A disinfection robot of about 33 kg rolls on two pairs of swivel castors. This part joins one pair to the chassis and carries two of the frame's posts.

- Chassis plate: steel, top face 30 mm above the floor, cut away 210 mm wide round the castors.
- Castors: mounting face 70 mm above the floor, M10 stems 15 mm long, 110 mm apart. Each sweeps a circle 95 mm across.
- Posts: 25 mm square steel tube, 160 mm apart, in line with the castor stems.
- A floor sensor with an M12 body hangs midway between the castors, 40 mm outward of their line.
- A round cover wall passes 58 mm outward of that line at the middle.
- Worst load: the robot's whole weight, 330 N, on one castor.
- Indoor use, wiped with disinfectant. 100 a year.

The part has to span two swivelling castors and land on the plate either side of them. A channel does that: 4 mm S235 plate, laser cut, with both legs bent down 40 mm to the chassis plate. Steel lets the legs and posts be welded.

The legs stand 214 mm apart inside. That leaves 52 mm from each stem to the leg, against a 47.5 mm sweep. The strip is 36 mm wide, so a 25 mm post has 5.5 mm on each side for its weld.

The worst case is 330 N on one castor that points inward, so that its wheel stands 47 mm from the nearer post. With the posts as supports, the bending at the stem is 330 × 47 × 135 / 160 = 13 N m. Across the 10.5 mm stem hole 68 mm³ of section modulus remains, which gives about 190 MPa, below the yield of 235 MPa.

A 24 mm wide tongue runs outward for the sensor. Its rounded tip ends 52 mm out, 6 mm short of the cover. Powder coating follows the welding.

CAD program (CadQuery, mm):

```python
"""Castor bridge. z = 0 is the castors' mounting face, 70 mm above the floor; y = 0 is the line of their stems, and -y points outward."""

import cadquery as cq

FLOOR_Z = 26
FLOOR_T = 4
FLOOR_TOP = FLOOR_Z + FLOOR_T
CASTOR_X = 55
CASTOR_H = 70
BRIDGE_SPAN, BRIDGE_W, BRIDGE_T = 214, 36, 4
FLOOR_SENSOR_D = 12
FLOOR_SENSOR_OUT = 40
SENSOR_TONGUE_W = 24
CLEAR = {3: 3.4, 4: 4.5, 5: 5.5, 6: 6.6, 8: 8.4, 10: 10.5, 12: 12.5}


def folded(span, drop, width, t):
    """A bent sheet around the given span and drop, with an inside radius of one thickness."""
    outer = (
        cq.Workplane("XY", origin=(0, 0, -drop))
        .box(span + 2 * t, width, drop + t, centered=(True, True, False))
        .edges("|Y and >Z")
        .fillet(2 * t)
    )
    inner = (
        cq.Workplane("XY", origin=(0, 0, -drop))
        .box(span, width, drop, centered=(True, True, False))
        .edges("|Y and >Z")
        .fillet(t)
    )
    return outer.cut(inner)


def bridge_seat():
    """The flat between its bends, with a tongue toward -y for the floor sensor."""
    flat = cq.Workplane("XY").rect(BRIDGE_SPAN - 2 * BRIDGE_T, BRIDGE_W).extrude(BRIDGE_T)
    tongue = (
        cq.Workplane("XY")
        .center(0, -FLOOR_SENSOR_OUT / 2)
        .slot2D(FLOOR_SENSOR_OUT + SENSOR_TONGUE_W, SENSOR_TONGUE_W, 90)
        .extrude(BRIDGE_T)
    )
    return flat.union(tongue)


bridge = (
    folded(BRIDGE_SPAN, CASTOR_H - FLOOR_TOP, BRIDGE_W, BRIDGE_T)
    .union(bridge_seat())
    .faces(">Z")
    .workplane(origin=(0, 0, BRIDGE_T))
    .pushPoints([(-CASTOR_X, 0), (CASTOR_X, 0)])
    .hole(CLEAR[10])
    .faces(">Z")
    .workplane(origin=(0, 0, BRIDGE_T))
    .pushPoints([(0, -FLOOR_SENSOR_OUT)])
    .hole(CLEAR[FLOOR_SENSOR_D])
)

result = bridge
```
